Design the vessel of a capped, single-use centrifuge tube for cell samples; 2 million a year. Heights are in mm from its tip.

It drops into 17.2 holes and rests in a 26° (included) pocket over its last 22, whose bottom takes a tip 5 to 6 across. It must hold 15 mL below 115.7 and show 3 to 14 mL, readable below the cap's skirt at 108.5.

The cap's roof stops the rim at 118.7. The cap's right-hand round thread starts at 110.2: 19.2 over its roots, 17.84 over its crests, pitch 2, two starts. Its plug is 15.55 across down to 117.1, then tapers to a 14.9 nose at 115.7, and needs 0.25 squeeze on the diameter.

Spinning puts 2.4 MPa inside at 22, 1.25 at 55 and none at 110. Expect -80 to 40 °C, radiation and ethanol.

Pressure falls with height, so the wall does too: about 1.35 mm at the barrel's foot, 0.85 from 55 mm up. The cone has 1.1 mm, since the pocket backs it. Just above the pocket the hoop stress is about 14 MPa, against some 24 at yield for warm polypropylene.

I injection mould it in a clear, radiation-stable medical grade, gated at the tip so that the plastic flows up the barrel from thick to thin. The barrel tapers from 16.9 mm under the neck to 15.3 at the cone, which fits the holes and frees the mould.

The mouth is 15.3 mm, for the plug's squeeze, with a lead-in 1.3 mm high. The thread is 6 mm long and 18.8 mm across, 0.4 under the cap's. Above it a plain 17.3 mm rim passes inside the cap's crests.

Splits form the thread and 26 engraved lines, 2 to 14.5 mL. Each line's height comes from the bore's volume. Bare lines wouldn't show which is 3 mL and which is 14, so the figures 2 to 14 stand above the middle of the whole-millilitre lines, 1.8 mm high; at least 2.2 mm is free there. The same splits form them, in straight bars 0.1 deep, which take no more of the wall than the lines do. So the scale needs no printing.

The part in build123d (millimetres):

```python
"""Tube."""

from math import cos, pi, radians, tan
from build123d import *

length = 120
barrel_d = 16.9  # under the thread
cone_h = 23.5
cone_angle = 13  # a side; it leaves the barrel just over half a degree of draft
tip_r = 2.8
shoulder_r = 8  # blend from cone to barrel
cone_wall = 1.1  # backed by the rotor's seat
foot_wall = 1.4  # the barrel's foot bears the highest pressure of spinning
knee_z, knee_wall = 55, 0.85  # the wall thins with that pressure up to here
mouth_d, seat_h = 15.3, 3  # the plug's straight seat
rim_d, rim_h = 17.3, 2.5  # plain rim above the thread
lead_in_w, lead_in_h = 0.5, 1.3  # in the mouth
marks_ml = [n / 2 for n in range(4, 30)]  # 2 to 14.5
mark_w, mark_depth, mark_r = 0.5, 0.11, 0.1  # a vee and its rounded root
long_arc, short_arc = 125, 70  # degrees, at whole and at half millilitres
figure_h, figure_w, figure_step = 1.8, 1.1, 1.5  # above the lines of whole millilitres
bar_w, figure_depth = 0.3, 0.1  # the figures' straight bars
# The bars of 0 to 9, each from corner to corner: a and b at the top, c and d midway, e and f at the foot
corners = {"a": (0, 2), "b": (1, 2), "c": (0, 1), "d": (1, 1), "e": (0, 0), "f": (1, 0)}
bars = ["ab ef ae bf", "bf", "ab cd ef bd ce", "ab cd ef bf", "ac cd bf",
        "ab cd ef ac df", "ab cd ef ae df", "ab bf", "ab cd ef ae bf", "ab cd ef ac bf"]
thread_d, thread_h = 19, 6
thread_chamfer = 0.4
roof = 1.3
tube_h = length - roof
neck_z = tube_h - rim_h - thread_h
seat_z = tube_h - seat_h
foot_r = tip_r / cos(radians(cone_angle)) + (cone_h - tip_r) * tan(radians(cone_angle))
taper = (barrel_d / 2 - foot_r) / (neck_z - cone_h)
foot_z = cone_h - (foot_wall - cone_wall / cos(radians(cone_angle))) / tan(radians(cone_angle))  # of the bore
knee_r = foot_r + (knee_z - cone_h) * taper - knee_wall
mouth_r = mouth_d / 2
foot_taper = (knee_r - foot_r + foot_wall) / (knee_z - foot_z)  # the bore under the knee
bore_taper = (mouth_r - knee_r) / (seat_z - knee_z)  # and over it
UP = (Align.CENTER, Align.CENTER, Align.MIN)


def radius(z):
    """Outside radius of the barrel at height z."""
    return foot_r + (z - cone_h) * taper


def envelope(inset, foot, *top):
    """Tip and cone up to the point foot, inset from the outside, and the barrel up through the points top."""
    with BuildPart() as solid:
        with BuildSketch(Plane.XZ) as section:
            with BuildLine():
                tip = CenterArc((0, tip_r), tip_r - inset, -90, 90 - cone_angle)
                Polyline(tip @ 1, foot, *top, (0, tube_h), tip @ 0)
            make_face()
            fillet(section.vertices().sort_by_distance(foot)[0], shoulder_r - inset)
        revolve(axis=Axis.Z)
    return solid.part


def bore_solid():
    return envelope(cone_wall, (foot_r - foot_wall, foot_z), (knee_r, knee_z), (mouth_r, seat_z), (mouth_r, tube_h))


def level(ml, knee_ml):
    """Height up to which the bore holds ml, if it holds knee_ml up to the knee."""
    slope = bore_taper if ml > knee_ml else foot_taper
    r = (knee_r**3 + 3000 * slope * (ml - knee_ml) / pi) ** (1 / 3)
    return knee_z + (r - knee_r) / slope


def vee(width, depth, root):
    """Section of a groove in a face at x = 0: a vee toward -x, its root rounded."""
    with BuildSketch() as section:
        Polygon((-depth, 0), (depth, -width), (depth, width), align=None)
        fillet(section.vertices().sort_by(Axis.X)[0], root)
    return section.sketch


def figure(ml, z):
    """Cutter for the figure ml, upright at -x with its foot at height z. Its floor follows the barrel."""
    digits = f"{ml:.0f}"
    across, rise = figure_w - bar_w, (figure_h - bar_w) / 2  # between the middles of bars
    with BuildPart() as cutter:
        with BuildSketch(Plane.left):
            for place, digit in enumerate(digits):
                x = (place - (len(digits) - 1) / 2) * figure_step - across / 2
                for start, end in bars[int(digit)].split():
                    (x0, y0), (x1, y1) = corners[start], corners[end]
                    with Locations((x + (x0 + x1) / 2 * across, z + bar_w / 2 + (y0 + y1) / 2 * rise)):
                        Rectangle((x1 - x0) * across + bar_w, (y0 - y1) * rise + bar_w)
        extrude(amount=barrel_d)
        with Locations((0, 0, cone_h)):
            Cone(foot_r - figure_depth, barrel_d / 2 - figure_depth, neck_z - cone_h, align=UP, mode=Mode.SUBTRACT)
    return cutter.part


bore = bore_solid()
knee_ml = split(bore, Plane.XY.offset(knee_z), Keep.BOTTOM).volume / 1000
with BuildPart() as tube:
    # threaded neck, body and bore
    with Locations((0, 0, neck_z)):
        Cylinder(thread_d / 2, thread_h, align=UP)
    chamfer(tube.edges().filter_by(GeomType.CIRCLE), thread_chamfer)
    add(envelope(0, (foot_r, cone_h), (barrel_d / 2, neck_z), (rim_d / 2, neck_z), (rim_d / 2, tube_h)))
    add(bore, mode=Mode.SUBTRACT)
    rim = tube.faces().sort_by(Axis.Z)[-1]
    chamfer(rim.inner_wires()[0].edges(), lead_in_w, lead_in_h, reference=rim)
    # scale
    for ml in marks_ml:
        z = level(ml, knee_ml)
        arc = short_arc if ml % 1 else long_arc
        with BuildSketch(Plane.XZ.rotated((0, 0, 180 - arc / 2))):
            with Locations((radius(z), z)):
                add(vee(mark_w, mark_depth, mark_r))
        revolve(axis=Axis.Z, revolution_arc=arc, mode=Mode.SUBTRACT)
        if not ml % 1:
            add(figure(ml, z + mark_w), mode=Mode.SUBTRACT)

result = tube.part
```
